Small parts of up to 80 g, with flat tops at least 8 mm across, are lifted by this vacuum tip at -80 kPa from nests 20 mm wide. It slips onto an adapter at a rod's end and must come off with one key. From the rod's end face the adapter has a flange 13 mm across and 1.2 mm thick, a stem 8 mm across to 6 mm and 6.5 mm across to 10.3 mm. A groove 7 mm across and 2.2 mm wide is centred at 3.8 mm, and an O-ring, 7 mm outside when free, at 8.6 mm. The tip pushes with up to 14 N. Production is 500 a year.

Holding force sets the tip. A pocket 5 mm across gives π/4 × 5² × 0.08 = 1.57 N, twice the part's weight. Its rim is 6.6 mm across, inside the smallest top. The pocket is 0.6 mm deep and fed by a 2 mm bore.

The nozzle is turned from 6061-T6 to keep the moving end light, then anodised. It is 15.5 mm long. The 16.5 mm barrel fits the nest and leaves 4.25 mm of wall for one M2 set screw, which enters the adapter's groove. Ahead of the barrel a cone narrows the nozzle towards the tip.

Inside, a recess swallows the flange, followed by an 8 mm seat and a 6.5 mm sealing bore. A 20° ramp between them starts at 7.4 mm, wider than the free O-ring, so the ring is squeezed in gradually and not cut. The hard metal rim suits smooth tops; rough ones will leak.

The part in CadQuery (millimetres):

```python
"""Nozzle. Origin: the rear face; z toward the tip."""

import math
import cadquery as cq

LEAD_IN = 0.3  # chamfer on bores and spigots
COLLAR_T = 1.2
STEM_D = 8
SEAL_D = 6.5
NOZZLE_D, NOZZLE_BARREL_L, NOZZLE_CONE_L, NOZZLE_L = 16.5, 7, 5, 15.5
NOZZLE_NECK_D, NOZZLE_TIP_D, NOZZLE_BORE = 8.6, 6.6, 2
NOZZLE_SCREW_AT, NOZZLE_SCREW_ANGLE = 3.8, 35  # from the rear face; from +y toward +x
NOZZLE_SEAT_L, NOZZLE_SEAL_L, NOZZLE_RECESS_D = 6.3, 10.8, 13.2
SEAL_RAMP_L, SEAL_RAMP_ANGLE = 1.2, 20  # lead-in for the O-ring
CUP_D, CUP_L = 5, 0.6  # suction pocket in the tip: 1.57 N at -80 kPa
SEAL_RAMP = SEAL_RAMP_L * math.tan(math.radians(SEAL_RAMP_ANGLE))


def rims(part, diameter, z):
    """The circular edges of that diameter at that height."""
    return part.edges("%CIRCLE").filter(
        lambda e: abs(2 * e.radius() - diameter) < 1e-4 and abs(e.Center().z - z) < 1e-4
    )


NOZZLE_SCREW_WAY = (math.sin(math.radians(NOZZLE_SCREW_ANGLE)), math.cos(math.radians(NOZZLE_SCREW_ANGLE)), 0)
NOZZLE_SCREW_PLANE = cq.Plane(origin=(0, 0, NOZZLE_SCREW_AT), xDir=(0, 0, 1), normal=NOZZLE_SCREW_WAY)

nozzle = (
    cq.Workplane("XZ")
    .polyline([
        (0, 0),
        (NOZZLE_D / 2, 0),
        (NOZZLE_D / 2, NOZZLE_BARREL_L),
        (NOZZLE_NECK_D / 2, NOZZLE_BARREL_L + NOZZLE_CONE_L),
        (NOZZLE_TIP_D / 2, NOZZLE_L),
        (0, NOZZLE_L),
    ])
    .close()
    .revolve(360, (0, 0), (0, 1))
    .cut(cq.Workplane("XY").circle(NOZZLE_BORE / 2).extrude(NOZZLE_L))
    .cut(cq.Workplane("XY").circle(SEAL_D / 2).extrude(NOZZLE_SEAL_L))
    .cut(cq.Workplane("XY").circle(STEM_D / 2).extrude(NOZZLE_SEAT_L))
    .cut(cq.Workplane("XY").circle(NOZZLE_RECESS_D / 2).extrude(COLLAR_T))
)
nozzle = rims(nozzle, NOZZLE_D, 0).add(rims(nozzle, STEM_D, COLLAR_T)).chamfer(LEAD_IN)
nozzle = (
    nozzle
    .cut(cq.Workplane(obj=cq.Solid.makeCone(
        SEAL_D / 2 + SEAL_RAMP, SEAL_D / 2, SEAL_RAMP_L, pnt=cq.Vector(0, 0, NOZZLE_SEAT_L)
    )))
    .cut(cq.Workplane("XY", origin=(0, 0, NOZZLE_L)).circle(CUP_D / 2).extrude(-CUP_L))
    .cut(cq.Workplane(NOZZLE_SCREW_PLANE).circle(2 / 2).extrude(NOZZLE_D))
)

result = nozzle
```
